- Front half of a small robot figure's body; it joins head, arms and legs. 60,000 a year, indoor use.
- Datum: centre line on the seam plane y = 0, y forward, z from the table.
- Rear half: sockets 4.6 mm wide, 1.2 deep, with 2.2 mm through holes, at (±21.1, 108) and (±17.5, 71).
- Turning neck: drum 29.2 mm, z 104.2 to 113; flange 34 mm, 1.5 thick, below it, with a lug that sweeps to radius 19; must not lift out. Head clears z 114.5.
- Motor shelf: 2.8 mm plate, underside z 98.4; tongues x ±19.7 to ±23, y ±12. Carries 50 N.
- Arm pegs: axis z 96.5; 9.5 mm journal between a 12.5 mm flange ending at x ±26.6 and a ball starting at ±34.1; O-ring of 1 mm cord. Each takes 30 N outward and 1.74 N·m.
- Leg pegs: x 12.3 to 22.5 each side, y ±5.4; heads y ±8.4, z 59.6 to 62.
- Belly badge: z 75.5, two 2 mm pins at x ±3.5.

The arm load decides the inside. 1.74 N·m over a seat about 6 mm long makes nearly 300 N, so each journal runs in a ribbed box with two bearings, from x = 26.8 to 34. A hollow between them avoids a thick lump. The O-ring's room at the mouth is 0.8 mm deep, which squeezes the cord by a fifth.

ABS, injection moulded, suits this sculpted 1.8 mm shell. Everything inside draws along y, and the gate is hidden under the pelvis.

A rib above the flange keeps the neck from lifting. The shelf's slots are about 5 mm wide at the seam and narrow to 2.85 mm, so they find the plate and then hold it. Ribs above and below each leg head leave about 0.1 mm.

The bosses enter the rear sockets to locate the halves. They take 16 mm screws, which grip only beyond 8 mm from the seam, so the bosses can be cored towards the skin without sink marks.

CAD program (build123d, mm):

```python
"""Front torso."""

import math
from bisect import bisect
from functools import cache
from itertools import accumulate
from build123d import *

WALL = 1.8  # torso
THIN = 1.5  # limbs and inner parts
RIB = 1.2  # at a rib's free edge
SKIN_DRAFT = 1.5
DRAFT = 0.6  # ribs, bosses and cores
LINE_W, LINE_DEEP = 0.9, 0.45  # panel lines are V grooves
WELL_D, WELL_BOSS_D = 4.4, 7  # screw wells
SEAT = 2.8  # from the seam to a screw's head
SPIGOT = 1.2  # a screw boss enters the other half by this
BOSS_D, PILOT_D, CLEAR_D = 4.4, 1.6, 2.2  # for 2 mm tapping screws
COUNTERBORE = 8  # the long screws of head and torso grip beyond this, so that a stepped pin cores their bosses down to the wall
BOSS_FLOOR = 0.8  # what stays of a wall under a cored boss, as a share of it
PIN_D = 2
LEAD_IN = 0.5  # at the mouth of a seat or slot
PLAY = 0.1  # between mouldings that stand still
SECTIONS = 16  # of a sculpted shell, from its seam to its crown
CHEST_TOP = 113
SHOULDER = (37, 0, 96.5)
LEG_X = 20.5  # the seam of each leg
CHEST = [(23.5, CHEST_TOP, 10), (32.6, 107.7, 4), (33.7, 101, 15), (33.7, 87.5, 10), (29.2, 80.6, 12), (27.9, 74, 30), (26.6, 65.2, 2.5), (11, 60.4, 45)]
CHEST_DEEP = {-1: 22, 1: 20.5}  # back and belly
BREAST = [(22, 110.5, 9), (30.5, 104, 6), (30.5, 92, 8), (18, 83, 14)]
BREAST_DEEP = 24.5
WAIST = [(9, 69, 30), (25.4, 73.5, 2), (25.4, 59, 2), (9, 54, 30)]
WAIST_DEEP = 17.5
PELVIS = [(11, 59.6, 45), (27.4, 64.2, 1.2), (28.5, 58.2, 1.2), (21, 55.4, 30), (10, 50.6, 12), (5.4, 44.4, 1.5)]
PELVIS_DEEP = 19.5
BELT_SAG = 4.5  # the waist is lower by this at the middle than at the hips
TORSO_SCREWS = [(s * x, z) for x, z in ((21.1, 108), (17.5, 71)) for s in (1, -1)]
SIDE_LINE = [(29.4, 109.3), (29.4, 103.5), (30.9, 102), (30.9, 90.3), (29.4, 88.7), (29.4, 82.5)]
BACK_LINES = [[(12.2, 112.7), (12.2, 110.8), (5.3, 106.8), (4.7, 86.3), (9.8, 81.3), (8.6, 63.2)], SIDE_LINE]
FRONT_LINES = [[(12.5, 112.7), (12.5, 111), (5.5, 106), (5, 90)], [(5, 84.5), (10.3, 80.5), (10.3, 70), (9, 64.5)], [(20, 83.5), (15.5, 77), (12, 76.5)],
               [(17.5, 73.5), (12, 72.5)], [(20.5, 69.5), (14.5, 68.5)], [(5.8, 56.5), (12, 57.1), (19, 58.7), (25.5, 60.8)], SIDE_LINE]
USB_Z, USB_W, USB_H = 73.5, 8.6, 3
USB_BOARD_Y = -14.6
USB_SCREW_X = 8.5
DIAMOND_Z = 75.5
DIAMOND = [(3, 5.5, 2), (5, 2.3, 4), (9.3, -0.6, 1.5), (3, -5.5, 2)]
DIAMOND_Y = 19.3
DIAMOND_PEG_X = 3.5
BUCKLE_Z, BUCKLE_D, BUCKLE_Y = 59.4, 9, 21.5
SOCKET_D, SOCKET_X = 16, 34  # ring round each shoulder
SOCKET_STEP_D, SOCKET_STEP_X = 19.6, 33  # and the step under it
SOCKET_SEAT_X, SOCKET_POCKET = 26.8, (28.5, 30.4)  # inner face of the box that carries the journal, and the hollow between its two bearings
HIP_RIB_Z, HIP_HEAD_T = 59.6, 2.4  # underside and thickness of the leg's head
JOURNAL_D = 9.5
GLAND = 0.8
GLAND_L = 1.15
HIP_IN = 8.2
HIP_OUT = 2
HIP_Y = 5.5
DRUM_D = 29
DRUM_H = 8.8
RUN = 0.25  # radial play of the drum
SHELF_Z, SHELF_T = 98.4, 2.8
SHELF = [(11, 19, 2), (19.7, 15.5, 1), (19.7, 12, 0), (23, 12, 1)]  # a quarter
GUIDE_X = 20.6  # ribs that hold the shelf


def slope(degrees):
    return math.tan(math.radians(degrees))


def both(half):
    """A symmetric outline from the corners of its right half."""
    return half + [(-x, *rest) for x, *rest in reversed(half)]


def contour(corners, inset=0):
    """A closed wire in XY through corners (x, y, radius), moved inward by inset."""
    face = Face(Wire.make_polygon([c[:2] for c in corners]))
    for x, y, radius in corners:
        if radius:
            face = face.fillet_2d(radius, [face.vertices().sort_by_distance((x, y, 0))[0]])
    wire = Face(face.outer_wire()).outer_wire()
    return wire.offset_2d(-inset) if inset else wire


def prism(wire, y0, y1):
    """An outline drawn as (x, z), run from y0 to y1."""
    return Solid.extrude(Plane.XZ.offset(-y0) * Face(wire), (0, y1 - y0, 0))


def pillow(corners, depth, full, pole, inset=0, sag=(0, 0), slant=(0, 0), count=64):
    """Half a body: its outline in XZ shrinks toward the pole as it rises to y = depth. full: how square it is along x and z (2 is an ellipse).
    sag and slant: the bow and the rise, from middle to side, of its lower and upper edge, which all sections keep."""
    wire = contour(corners, inset + 1).offset_2d(1) if inset > 0.5 else contour(corners, inset)
    points, box = wire.positions([k / count for k in range(count)]), wire.bounding_box()
    depth -= math.copysign(inset, depth)
    reach = (min(box.max.X - pole[0], pole[0] - box.min.X), min(box.max.Y - pole[1], pole[1] - box.min.Y))
    shrink = lambda t: [(1 - (0.995 * t) ** n) ** (1 / n) * (1 - t * abs(depth) * slope(SKIN_DRAFT) / max(r, 6)) for n, r in zip(full, reach)]
    heights = [math.sin(k * math.pi / 1200) ** 0.8 for k in range(601)]
    profile = [(t * depth, shrink(t)[0] * box.size.X / 2, shrink(t)[1] * box.size.Y / 2) for t in heights]
    run = [0, *accumulate(map(math.dist, profile, profile[1:]))]
    sections = []
    for k in range(SECTIONS):
        t = heights[bisect(run, run[-1] * k / (SECTIONS - 1) + 1e-6) - 1]
        fx, fz = shrink(t)
        ring = []
        for p in points:
            u, v = (p.X - pole[0]) / reach[0], (p.Y - box.min.Y) / box.size.Y
            bow, rise = (sag[0] + (sag[1] - sag[0]) * v) * u * u, (slant[0] + (slant[1] - slant[0]) * v) * u
            ring.append((pole[0] + (p.X - pole[0]) * fx, t * depth, pole[1] + (p.Y - bow - rise - pole[1]) * fz + bow * fx * fx + rise * fx))
        sections.append(Wire([Edge.make_spline(ring, periodic=True, parameters=list(range(count + 1)))]))
    return Solid.make_loft(sections)


def taper(d, start, end, draft=DRAFT):
    """A round boss or core pin, d across at start, that widens toward end by its draft."""
    way = Vector(end) - Vector(start)
    plane = Plane(start, z_dir=way)
    if not draft:
        return Solid.make_cylinder(d / 2, way.length, plane)
    return Solid.make_cone(d / 2, d / 2 + way.length * slope(draft), way.length, plane)


def blade(u, v, start, end, draft=DRAFT, radius=0):
    """A rib or core blade along one main axis, u by v at start (in the order x, y, z), that widens toward end by its draft."""
    way = Vector(end) - Vector(start)
    x_dir = (0, 1, 0) if abs(way.X) > 1e-6 else (1, 0, 0)
    sections = []
    for at, more in ((start, 0), (end, way.length * slope(draft))):
        corners = [(sx * (u / 2 + more), sy * (v / 2 + more), radius and radius + more) for sx, sy in ((1, 1), (-1, 1), (-1, -1), (1, -1))]
        sections.append(Plane(at, x_dir=x_dir, z_dir=way) * contour(corners))
    return Solid.make_loft(sections, True)


def turned(profile, plane):
    """A body of revolution from (radius, height) points, about the plane's z."""
    return plane * Solid.revolve(Face(Wire.make_polygon([(r, 0, h) for r, h in profile])), 360, Axis.Z)


def beyond(side, axis=(0, 1, 0), at=(0, 0, 0), size=400):
    """All that lies on one side of a plane."""
    return Plane(at, z_dir=Vector(axis) * side) * Solid.make_box(size, size, size / 2, Plane((-size / 2, -size / 2, 0)))


def pilot(d, mouth, floor):
    """The hole for a tapping screw or a pin: d across where that grips, with its draft."""
    return taper(d + 0.08, mouth, floor, -DRAFT)


def screw_boss(x, z, side, depth):
    """What stands round a screw that enters from behind: the well's wall in a rear half, the boss in a front half."""
    return taper(BOSS_D if side > 0 else WELL_BOSS_D, (x, 0, z), (x, side * depth, z))


def screw_spigot(x, z):
    return turned([(0, SPIGOT), (BOSS_D / 2 - 0.3, SPIGOT), (BOSS_D / 2, SPIGOT - 0.3), (BOSS_D / 2, 0), (0, 0)], Plane((x, 0, z), z_dir=(0, -1, 0)))


def screw_bore(x, z, side, depth, free=0):
    """The pilot hole of a front half, to that depth, behind a counterbore as deep as free; the well, clearance hole and spigot seat of a rear half."""
    if side > 0:
        r, start = PILOT_D / 2 + 0.04, free or 0.4 - SPIGOT
        mouth = [(CLEAR_D / 2 + (free + SPIGOT) * slope(DRAFT), -SPIGOT)] if free else []
        return turned([(0, -SPIGOT), *mouth, (CLEAR_D / 2, start - 0.4), (r, start), (r - (depth - start) * slope(DRAFT), depth), (0, depth)], Plane((x, 0, z), z_dir=(0, 1, 0)))
    seat, well = BOSS_D / 2 + PLAY, WELL_D / 2 - 0.1
    return turned([(0, 0), (seat + 0.3, 0), (seat, 0.3), (seat, SPIGOT), (CLEAR_D / 2, SPIGOT), (CLEAR_D / 2, SEAT), (well, SEAT),
                   (well + depth * slope(DRAFT), depth), (0, depth)], Plane((x, 0, z), z_dir=(0, -1, 0)))


def skin_at(body, start, way):
    """Where a line from start meets a body, and the normal there."""
    return min(body.find_intersection_points(Axis(start, way)), key=lambda hit: (hit[0] - Vector(start)).length)


def cored(body, x, z, wall):
    """How far a boss of a front half is cored, so that it leaves no lump behind the skin."""
    at, normal = skin_at(body, (x, 50, z), (0, -1, 0))
    return at.Y - (BOSS_FLOOR * wall + PILOT_D / 2 * math.hypot(normal.X, normal.Z)) / normal.Y


def along_skin(spots, sections, side):
    """A bar or groove that follows (point, normal) spots on a half shell, with a section of (across, out) at each, which leans toward the draw."""
    wires = []
    for k, ((at, normal), section) in enumerate(zip(spots, sections)):
        ways = [(b[0] - a[0]).normalized() for a, b in zip(spots[max(k - 1, 0):k + 1], spots[max(k, 1):k + 2])]
        way = sum(ways, Vector()).normalized()
        across = normal.cross(way).normalized() / way.dot(ways[0])
        out = (normal + Vector(0, side * abs(normal.Y), 0)) / (1 + normal.Y ** 2)
        wires.append(Wire.make_polygon([at + across * u + out * h for u, h in section]))
    return Solid.make_loft(wires, True)


def groove(body, line, side, width=LINE_W, deep=LINE_DEEP):
    """A V groove along a line of (x, z) points on a half body."""
    spots = [skin_at(body, (x, side * 40, z), (0, -side, 0)) for x, z in line]
    k = 0
    while k < len(spots) - 1:
        (a, m), (b, n) = spots[k:k + 2]
        middle = skin_at(body, (a + b) / 2 + (m + n) * 3, -(m + n)) if (b - a).length > 1.4 else None
        if middle and (middle[0] - (a + b) / 2).length > deep / 5:
            spots.insert(k + 1, middle)
        else:
            k += 1
    first, last = [(a + (a - b).normalized() * 0.9 + m * (deep + 0.1), m) for (a, m), (b, _) in (spots[:2], spots[:-3:-1])]  # it runs out at both ends
    return along_skin([first, *spots, last], [[(0, -deep), (width, deep), (-width, deep)]] * (len(spots) + 2), side)


@cache
def torso_body(side, inset=0):
    """Chest, waist and pelvis of the rear (side -1) or front (1) half, solid."""
    with BuildPart() as body:
        add(pillow(both(CHEST), side * CHEST_DEEP[side], (2.8, 6), (0, 92), inset, (BELT_SAG + 1, 0), count=80))
        add(pillow(both(WAIST), side * WAIST_DEEP, (2.7, 12), (0, 59.5), inset, (BELT_SAG, BELT_SAG), count=48))
        add(pillow(both(PELVIS), side * PELVIS_DEEP, (2.7, 4), (0, 56.5), inset, (0, BELT_SAG + 1), count=80))
        if side > 0:
            add(pillow(both(BREAST), BREAST_DEEP, (2.6, 2.6), (0, 97), inset, count=40))
    return body.part


def journal_seat(d, length, plane):
    """A split seat that reaches down from the plane, with room for an O-ring at its mouth. It is eased at the seam, where it would nip the ring."""
    seat = turned([(0, 2), (d / 2 + GLAND, 2), (d / 2 + GLAND, -GLAND_L), (d / 2 + PLAY, -GLAND_L), (d / 2 + PLAY, -length), (0, -length)], plane)
    for r, end in ((d / 2 + GLAND, -GLAND_L), (d / 2 + PLAY, -length)):
        eased = both([(r - 0.9, 2.4, 0), (r + 0.3, 0, 0), (r - 0.9, -2.4, 0)])
        seat = seat.fuse(Solid.extrude(plane.offset(2) * Face(contour(eased)), plane.z_dir * (end - 2)))
    return seat


def flared(half, deep, lead):
    """The outline of a slot that the two halves form together, half wide and deep to each side, with a lead-in at the seam."""
    return Face(contour(both([(half - deep * slope(0.5), deep, 0), (half, 3 * lead, 0), (half + lead, 0, 0), (half, -3 * lead, 0), (half - deep * slope(0.5), -deep, 0)])))


def torso_openings():
    """The seats that the two halves form together: neck, shoulders and hips."""
    seats = [taper(DRUM_D + 2 * RUN, (0, 0, CHEST_TOP - DRUM_H - 0.5), (0, 0, CHEST_TOP + 3), 0)]
    for s in (1, -1):
        seats.append(journal_seat(JOURNAL_D, SOCKET_X - SOCKET_SEAT_X + 1, Plane((s * (SOCKET_X - PLAY), 0, SHOULDER[2]), x_dir=(0, 0, 1), z_dir=(s, 0, 0))))
        hip = Pos(s * (LEG_X + (HIP_OUT - HIP_IN) / 2), 0, 46) * flared((HIP_IN + HIP_OUT) / 2 + 1.5 * PLAY, HIP_Y + PLAY, LEAD_IN)
        seats.append(Solid.extrude(hip, (0, 0, HIP_RIB_Z + 1 - 46)))
    return seats


@cache
def make_torso(side):
    far = side * 26
    with BuildPart() as room:
        add(torso_body(side, WALL))
        if side > 0:  # hollow behind the buckle
            add(taper(BUCKLE_D - 2 * THIN, (0, BUCKLE_Y - WALL, BUCKLE_Z), (0, 12, BUCKLE_Z), 2))
        ribs = [screw_boss(x, z, side, abs(far)) for x, z in TORSO_SCREWS]
        z = CHEST_TOP - DRUM_H + 0.55 + RIB / 2
        ribs.append(blade(2 * GUIDE_X, RIB, (0, 0, z), (0, far, z)))  # lower neck bearing, over the flange
        for s in (1, -1):
            z = SHELF_Z + SHELF_T
            ribs.append(blade(RIB, 11.6, (s * GUIDE_X, 0, z), (s * GUIDE_X, far, z)))  # shelf guide
            x, middle, z = s * (SOCKET_SEAT_X + 5), s * sum(SOCKET_POCKET) / 2, SHOULDER[2]
            pocket = blade(SOCKET_POCKET[1] - SOCKET_POCKET[0], SOCKET_D + 0.6 - 2 * RIB, (middle, 0, z), (middle, far, z), -DRAFT)
            ribs.append(blade(10, SOCKET_D + 0.6, (x, 0, z), (x, far, z)) - pocket)  # shoulder box
            for z in (HIP_RIB_Z - PLAY - RIB / 2, HIP_RIB_Z + HIP_HEAD_T + PLAY + RIB / 2):  # under and over the leg's head
                ribs.append(blade(20, RIB, (s * (LEG_X - 1), 0, z), (s * (LEG_X - 1), far, z), 0.5))
            if side < 0:
                ribs.append(taper(BOSS_D, (s * USB_SCREW_X, USB_BOARD_Y, USB_Z), (s * USB_SCREW_X, far, USB_Z)))
        if side > 0:  # behind the diamond
            ribs.append(prism(contour(both(DIAMOND), -THIN), DIAMOND_Y - THIN, far).moved(Pos(0, 0, DIAMOND_Z)))
        add(ribs, mode=Mode.SUBTRACT)
    lines = [groove(torso_body(side), line, side) for line in (FRONT_LINES if side > 0 else BACK_LINES)]
    with BuildPart() as torso:
        add(torso_body(side))
        add(lines + [line.mirror(Plane.YZ) for line in lines], mode=Mode.SUBTRACT)
        for s in (1, -1):
            for d, x in ((SOCKET_D, SOCKET_X), (SOCKET_STEP_D, SOCKET_STEP_X)):
                ring = turned([(0, -2.5), (d / 2, -2.5), (d / 2 - 0.3, -0.25), (0, 0)], Plane((s * x, 0, SHOULDER[2]), z_dir=(s, 0, 0)))
                add(ring & beyond(side))
        if side > 0:
            r = BUCKLE_D / 2
            add(turned([(0, -6), (r + 0.3, -6), (r, -0.5), (r - 0.5, 0), (r - 1.1, 0), (r - 1.4, -0.5), (r - 2.4, 0), (0, 0.3)], Plane((0, BUCKLE_Y, BUCKLE_Z), z_dir=(0, 1, 0))))
        add(room.part, mode=Mode.SUBTRACT)
        add(torso_openings(), mode=Mode.SUBTRACT)
        z = SHELF_Z + SHELF_T / 2
        slot = flared(SHELF_T / 2 + 1.3 * PLAY, SHELF[-1][1] + PLAY, 2 * LEAD_IN)  # the shelf enters first, and so pilots the rear half
        add([Solid.extrude(Plane((s * (GUIDE_X - 2), 0, z), x_dir=(0, 0, 1), z_dir=(s, 0, 0)) * slot, (s * 4, 0, 0)) for s in (1, -1)], mode=Mode.SUBTRACT)
        if side > 0:
            add([screw_spigot(x, z) for x, z in TORSO_SCREWS])
            add([screw_bore(x, z, side, cored(torso_body(side), x, z, WALL), COUNTERBORE) for x, z in TORSO_SCREWS], mode=Mode.SUBTRACT)
            add(prism(contour(both(DIAMOND), -PLAY), DIAMOND_Y, far).moved(Pos(0, 0, DIAMOND_Z)), mode=Mode.SUBTRACT)
            add([taper(PIN_D + 2 * PLAY, (s * DIAMOND_PEG_X, 15, DIAMOND_Z), (s * DIAMOND_PEG_X, far, DIAMOND_Z), 0) for s in (1, -1)], mode=Mode.SUBTRACT)
        else:
            add([screw_bore(x, z, side, abs(far)) for x, z in TORSO_SCREWS], mode=Mode.SUBTRACT)
            add([pilot(PILOT_D, (s * USB_SCREW_X, USB_BOARD_Y, USB_Z), (s * USB_SCREW_X, USB_BOARD_Y - 5, USB_Z)) for s in (1, -1)], mode=Mode.SUBTRACT)
            mouth = both([(USB_W / 2, USB_H / 2, 0.4), (USB_W / 2, -0.3, 0.6), (USB_W / 2 - 1.1, -USB_H / 2, 0.6)])  # for a micro USB type B plug
            add(prism(contour(mouth), USB_BOARD_Y, far).moved(Pos(0, 0, USB_Z)), mode=Mode.SUBTRACT)
    return torso.part


result = make_torso(1)
```
